Inside a lamp column, between end plates 918 mm apart, three ballasts of 260 g must be held upright in a fan's air stream. Each measures 42 × 210 mm, stands 30 mm high and has M4 holes 198 mm apart. From the column's axis, both plates offer 4.5 mm holes at (±14, 1) mm; the fan blows in through the lower plate by a 57 mm circle at (0, 38) mm and leaves through the upper one by a like circle at (0, −54) mm, and a 16 mm panel socket has to be held just under the upper plate at (0, 22) mm. The core is a hexagon whose sides lie 84 mm from the axis. The robot drives over door sills; 200 columns a year.

One folded piece can hold ballasts and socket and stand on its own feet, so I laser-cut it from 1.52 mm 5052 aluminium and fold it. Aluminium also spreads the ballasts' heat.

The section is a channel, 60 mm wide with 18 mm flanges. A flat strip of the same sheet would swing at each sill; the flanges make it about 200 times stiffer.

The web stands at y −24 mm, with the ballasts in front, so that the fan's stream runs up past their faces. A foot is folded forward at each end. The lower one is 32 mm long and ends at y 8, just short of the fan's circle at 9.5. The upper one is 60 mm long, because it also carries the socket in a 16.3 mm hole. Both turn away from the outlet.

Pressed-in M4 nuts take all the screws, since nobody can reach behind the rail with a spanner.

The part in FreeCAD (millimetres):

```python
"""Ballast rail. y = 0 is the web's front face, which stands at y -24 from the column's axis; z = 0 is the top of the lower plate."""

import FreeCAD as App
import Part
from FreeCAD import Vector

SKIN = 1.52
CLINCH = {4: (5.4, 7.9), 5: (6.4, 8.7)}  # self-clinching nuts: shank, body


def pair(x, y):
    return [(-x, y), (x, y)]


REFLECTOR_L = 918
FOOT_W = 42
FOOT_RELIEF = (2, 5)
RAIL_W, RAIL_H, RAIL_Y, RAIL_FEET, RAIL_NUTS = 60, 18, -24, (32, 60), pair(14, 25)
BALLAST_PITCH = 198
BALLAST_ZS = (200, 460, 720)
COUPLING_AT = (0, 22)
COUPLING_D = 16


def fillet_at(shape, radius, middles):
    """Fillets the straight edges that have these midpoints."""
    edges = [e for e in shape.Edges
             if any(e.CenterOfMass.distanceToPoint(m) < 0.01 for m in middles)]
    return shape.makeFillet(radius, edges)


def channel():
    """The folded web and flanges; inside radii are SKIN."""
    inner_w = RAIL_W - 2 * SKIN
    body = Part.makeBox(RAIL_W, RAIL_H, REFLECTOR_L, Vector(-RAIL_W / 2, -RAIL_H, 0))
    body = body.cut(Part.makeBox(inner_w, RAIL_H, REFLECTOR_L, Vector(-inner_w / 2, -RAIL_H - SKIN, 0)))
    body = fillet_at(body, SKIN, [Vector(x, y, REFLECTOR_L / 2) for x, y in pair(inner_w / 2, -SKIN)])
    return fillet_at(body, 2 * SKIN, [Vector(x, y, REFLECTOR_L / 2) for x, y in pair(RAIL_W / 2, 0)])


def foot(length):
    """A foot that is folded toward +y from a wall whose face is y = 0; it stands on z = 0."""
    tab = Part.makeBox(FOOT_W, length + SKIN, FOOT_RELIEF[1], Vector(-FOOT_W / 2, -SKIN, 0))
    tab = tab.cut(Part.makeBox(FOOT_W, length, FOOT_RELIEF[1], Vector(-FOOT_W / 2, 0, SKIN)))
    tab = fillet_at(tab, SKIN, [Vector(0, 0, SKIN)])
    tab = fillet_at(tab, 2 * SKIN, [Vector(0, -SKIN, 0)])
    return fillet_at(tab, 3, [Vector(x, y, SKIN / 2) for x, y in pair(FOOT_W / 2, length)])


def with_feet(body, lengths):
    """A folded length of the column, with a foot at its lower and its upper end."""
    relief_w = FOOT_W + 2 * FOOT_RELIEF[0]
    for z, turn, reach in zip((0, REFLECTOR_L), (0, 180), lengths):
        place = App.Placement(Vector(0, 0, z), App.Rotation(Vector(0, 1, 0), turn)).toMatrix()
        relief = Part.makeBox(relief_w, 2 * SKIN, FOOT_RELIEF[1], Vector(-relief_w / 2, -SKIN, 0))
        body = body.cut(relief.transformed(place))
        body = body.fuse(foot(reach).transformed(place)).removeSplitter()
    return body


BALLAST_SCREW_ZS = [z + s * BALLAST_PITCH / 2 for z in BALLAST_ZS for s in (-1, 1)]

rail = with_feet(channel(), RAIL_FEET)
holes = [Part.makeCylinder(CLINCH[4][0] / 2, SKIN, Vector(0, 0, z), Vector(0, -1, 0)) for z in BALLAST_SCREW_ZS]
holes += [Part.makeCylinder(CLINCH[4][0] / 2, REFLECTOR_L, Vector(x, y, 0)) for x, y in RAIL_NUTS]
holes.append(Part.makeCylinder((COUPLING_D + 0.3) / 2, SKIN,
                               Vector(COUPLING_AT[0], COUPLING_AT[1] - RAIL_Y, REFLECTOR_L - SKIN)))

result = rail.cut(holes)
Part.show(result)
```
